A toy quadcopter's battery is a module that a child pushes up into the craft and pinches to release. This is its open-topped box. Datum: underside z 0, centred, x toward the connectors, mm.
- Bay: pocket 50.4 x 28.4, roof at z 11.2, corner at (-x, -y) cut by 3. Sills at z 7.4, from x 0.4 to 4.6, start at y ±14.2 and carry the module. Fingers reach both sides round x -3, up to z 6.2.
- Lid: 1 thick, lies on z 10.
- Pouch cell with its protection board: 36 x 20 x 7, from x -23.1 to 12.9, of which the last 4 are the board, on 0.5 tape; no opening may lie under or beside the pouch itself.
- Charge board: 9.4 x 25.4 x 0.8, centre x 18.9, underside z 5.9; it warms up. Lamps beneath at (21.5, ±1.4). A USB Micro-B socket on top faces +x and is pushed by its plug.
- 200,000 a year.

The latches have to spring, so they are part of the box, moulded in ABS. Each is a tab 1.0 to 1.2 mm thick and 16.5 mm long, cut free from the long side by a 1.4 mm slit. Its barb stands 1 mm out, square underneath to rest on the sill and ramped above to snap in. Freeing it takes about 0.8 mm of bend at the barb's near end, 13.5 mm from the root. The finger pad is 9.5 mm from the root, so the strain there is 3 x 1.2 x 0.8 / (9.5 x (3 x 13.5 - 9.5)) = 1.0%. That suits a latch pinched at every charge: ABS bears about 1.8% once, but only some 60% of that, 1.1%, when flexed often. This is why the root lies as far back as x -12.5. A tab 2 mm shorter there would reach 3 x 1.2 x 0.8 / (7.5 x (3 x 11.5 - 7.5)) = 1.4%, and might crack at the root. The lid's designer is asked for a notch over each tab from x -12.5 to 5.4, 2.6 mm in from the edge, so that the lid isn't welded to the tab.

The inner walls step in behind the tabs, so the slits never open onto the cell. The side walls are 1.1 mm and the floor 1 mm.

Ledges carry the charge board, and two stops behind it take the push of the USB plug. Slots through the floor at the charger's end let warm air out, and two 1.6 mm holes show the lamps. The matching slots under the pouch are blind, so no opening lies below it. The cut corner follows the bay's.

The model, in CadQuery:

```python
"""Battery case."""

import math
import cadquery as cq

DRAFT = 1
FINE_DRAFT = 0.6  # walls, slits and ledges
WALL = 1  # ABS mouldings
SIDE_WALL = 1.1  # their upright walls
PLAY = 0.2
RIB_T = 1.2
PACK_L, PACK_W, PACK_H, PACK_CORNER_R = 50, 28, 11, 1.5
PACK_KEY = 3  # one corner is cut off, so the module can't go in reversed
CASE_H = PACK_H - WALL
LATCH_ROOT, LATCH_TIP, LATCH_T, LATCH_GAP = -12.5, 4, 1.2, 1.4  # pinch tab in each long side of the module, long enough to be flexed often
BARB_L, BARB_H, BARB_Z, BARB_LAND = 3, 1, 7.4, 0.4  # square underneath, on a sill in the bay's wall
GRIP_X, GRIP_L, GRIP_H, GRIP_Z = -3, 6, 1, 3  # its finger pad
VENT_L, VENT_W, VENT_ANGLE, VENT_Y = 4.5, 1.4, 60, 3.5
VENT_XS, BLIND_VENT_XS = (12.5, 17.5), (-15, -10)
BLIND_VENT_DEPTH, VENT_BACK = 0.5, (9, 13.5, 0.4)  # those under the pouch are shut behind
LAMP_AT, LAMP_HOLE = (2.6, 1.4), 1.6  # charging and full, each side of the charge board's axis
USB_NOTCH_W = 8.8  # USB Micro-B
CHARGER_L = 9.4
CHARGER_X = 18.9
CHARGER_Z = 5.9
LEDGE_Y = 11.5
BOARD_T = 0.8


def lean(height, angle=DRAFT):
    """How far a drafted wall moves over that height."""
    return height * math.tan(math.radians(angle))


def pack_outline(grow=0.0, corner=PACK_CORNER_R):
    """Plan of the module, with its keyed corner."""
    x, y = PACK_L / 2 + grow, PACK_W / 2 + grow
    key = PACK_KEY + grow * (2 - math.sqrt(2))
    points = [(key - x, -y), (x, -y), (x, y), (-x, y), (-x, key - y), (key - x, -y)]
    return cq.Sketch().polygon(points).vertices().fillet(corner).reset()


def latch_slits():
    """Behind each pinch tab and past its tip, right through the case."""
    grow = lean(CASE_H, FINE_DRAFT)
    end = LATCH_TIP + LATCH_GAP
    back = PACK_W / 2 - LATCH_T - LATCH_GAP - grow
    front = PACK_W / 2 - LATCH_T + grow
    outside = PACK_W / 2 + LATCH_T - LATCH_GAP / 2
    points = [
        (LATCH_ROOT, back),
        (end, back),
        (end, outside),
        (LATCH_TIP, outside),
        (LATCH_TIP, front),
        (LATCH_ROOT, front),
        (LATCH_ROOT, back),
    ]
    outline = cq.Sketch().polygon(points).vertices("<X or <Y").fillet(0.5).reset()
    return (
        cq.Workplane("XY")
        .placeSketch(outline)
        .extrude(CASE_H, taper=FINE_DRAFT)
        .mirror("XZ", union=True)
    )


def latch_pads():
    """The barb at each tab's tip, and the finger pad lower down."""
    face, root = PACK_W / 2, PACK_W / 2 - LATCH_T / 2
    barb = (
        cq.Workplane("YZ", origin=(LATCH_TIP, 0, 0))
        .polyline([(root, BARB_Z), (face + BARB_H, BARB_Z), (face + BARB_H, BARB_Z + BARB_LAND), (face, CASE_H), (root, CASE_H)])
        .close()
        .extrude(-BARB_L)
    )
    grip = (
        cq.Workplane("YZ", origin=(GRIP_X, 0, 0))
        .polyline([(root, 0.6), (face + GRIP_H - 0.3, 0.6), (face + GRIP_H, GRIP_Z), (face + 0.1, GRIP_Z + 1.5), (face, CASE_H), (root, CASE_H)])
        .close()
        .extrude(GRIP_L / 2, both=True)
    )
    return barb.union(grip).mirror("XZ", union=True)


def case_room():
    """Its sides step in behind the pinch tabs, so the cell is shut in all round."""
    grow = lean(CASE_H - WALL, FINE_DRAFT)
    steps = (
        cq.Workplane("XY", origin=((LATCH_ROOT + LATCH_TIP + LATCH_GAP) / 2, 0, WALL))
        .rarray(1, PACK_W - 2 * SIDE_WALL, 1, 2)
        .rect(LATCH_TIP + LATCH_GAP - LATCH_ROOT + 2 * SIDE_WALL + 2 * grow, 2 * (LATCH_T + LATCH_GAP + grow))
        .extrude(CASE_H - WALL, taper=FINE_DRAFT)
    )
    return (
        cq.Workplane("XY", origin=(0, 0, CASE_H))
        .placeSketch(pack_outline(-SIDE_WALL, 0.5))
        .extrude(WALL - CASE_H, taper=FINE_DRAFT)
        .cut(steps)
        .faces("<Z")
        .edges()
        .fillet(0.3)
    )


def usb_notch():
    return (
        cq.Workplane("XY", origin=(PACK_L / 2, 0, CASE_H))
        .rect(4 * WALL, USB_NOTCH_W)
        .extrude(CHARGER_Z + BOARD_T - 0.5 - CASE_H, taper=DRAFT)
    )


stop_x = CHARGER_X - CHARGER_L / 2 - PLAY / 2
case = (
    cq.Workplane("XY", origin=(0, 0, CASE_H))
    .placeSketch(pack_outline())
    .extrude(-CASE_H, taper=FINE_DRAFT)
    .faces("<Z")
    .edges()
    .fillet(0.5)
    .cut(case_room())
    .union(latch_pads())
    .cut(latch_slits())
)

# ledges under the charge board, and stops that take the push of the USB plug
for x, length, top in ((stop_x + 0.4, 2, CHARGER_Z), (CHARGER_X + 2, RIB_T + 0.1, CHARGER_Z), (stop_x - 0.6, 1.2, CHARGER_Z + 1.5)):
    case = case.union(
        cq.Workplane("XY", origin=(0, 0, WALL))
        .pushPoints([(x, LEDGE_Y + 1), (x, -LEDGE_Y - 1)])
        .rect(length, 2)
        .extrude(top - WALL, taper=FINE_DRAFT)
    )
case = case.cut(usb_notch())

case = case.union(
    cq.Workplane("XY", origin=(sum(BLIND_VENT_XS) / 2, 0, WALL)).box(*VENT_BACK, centered=(True, True, False))
)
for xs, depth in ((VENT_XS, WALL), (BLIND_VENT_XS, BLIND_VENT_DEPTH)):
    for side in (-1, 1):
        case = case.cut(
            cq.Workplane("XY")
            .pushPoints([(x, side * VENT_Y) for x in xs])
            .slot2D(VENT_L, VENT_W, side * VENT_ANGLE)
            .extrude(depth)
        )
case = case.cut(
    cq.Workplane("XY")
    .pushPoints([(CHARGER_X + LAMP_AT[0], side * LAMP_AT[1]) for side in (-1, 1)])
    .circle(LAMP_HOLE / 2)
    .extrude(WALL)
)

result = case
```
